Twenty-three balls in a thin bearing must stay evenly spaced while the bearing is sprung oval and the oval turns. Heights are from the bearing's lower face.

- Balls: 4 mm, on a 36 mm circle, centres at 3.1 mm.
- Inner race: 32.5 mm outside, sprung up to 0.24 mm outward on the radius.
- Outer race: 39.5 mm bore, sprung up to 0.22 mm inward on the radius.
- Above, a cam flange of 34 mm diameter at 6.2 mm height turns faster than the balls and can serve as a stop.
- The balls are already between the races when this part goes on, from above. The cam with its flange goes in after it.
- It turns at about 890 rpm in grease, at 0 to 40 °C, and carries only the push of the balls.
- 20,000 are needed a year.

Since the balls are in first, the part has to be a comb: a closed back above, and prongs that reach down between the balls. The pockets are open below, so it drops on from above and a plain two-part mould can make it, parted at the back, with at least 0.5° of draft on the outside and in the bore. The pockets' flanks have no draft, but they are straight for only 1.1 mm, short enough to come off the core.

Neighbouring balls leave little room. With pockets of 4.2 mm, the prongs are 0.7 mm wide at the ball circle. That calls for a stiff plastic, so I take PA6 with 30% glass.

The prongs reach down to 2 mm, which is 1.1 mm past the ball centres. The back is 0.8 mm thick over the pockets and ends at 6 mm, 0.2 mm under the flange. Its bore is 33.4 mm, so the flange overlaps it by 0.3 mm and keeps it in.

The outside is 38.6 mm. Where the outer race is drawn in furthest, 0.23 mm of clearance remains, enough for moulding tolerance.

The part in build123d (millimetres):

```python
"""Cage. A comb: its closed back lies between the balls and the cam's flange, and its prongs space the balls."""

from math import radians, tan
from build123d import *

EDGE = 0.3
RACE_W = 6.2
BALLS = 23
CAGE_D, CAGE_TOP = 38.6, 6
CAGE_BORE, PRONG_BORE, CAGE_BOTTOM, CAGE_POCKET_D, CAGE_DRAFT = 33.4, 34.8, 2, 4.2, 0.5

back, slope = (RACE_W + CAGE_POCKET_D) / 2, tan(radians(CAGE_DRAFT))
lean = (CAGE_TOP - CAGE_BOTTOM) * slope
with BuildPart() as cage:
    with BuildSketch(Plane.XZ):
        Polygon((PRONG_BORE / 2 + lean, CAGE_BOTTOM), (CAGE_D / 2 - lean, CAGE_BOTTOM), (CAGE_D / 2, CAGE_TOP), (CAGE_BORE / 2, CAGE_TOP),
                (CAGE_BORE / 2 + (CAGE_TOP - back) * slope, back + EDGE), (PRONG_BORE / 2, RACE_W / 2 + EDGE), align=None)
    revolve(axis=Axis.Z)
    with BuildSketch(Plane.YZ):
        SlotCenterPoint((0, 0), (0, RACE_W / 2), CAGE_POCKET_D)
    pocket = extrude(amount=CAGE_D, mode=Mode.PRIVATE)
    with PolarLocations(CAGE_BORE / 2 - 1, BALLS):
        add(pocket, mode=Mode.SUBTRACT)

result = cage.part
```
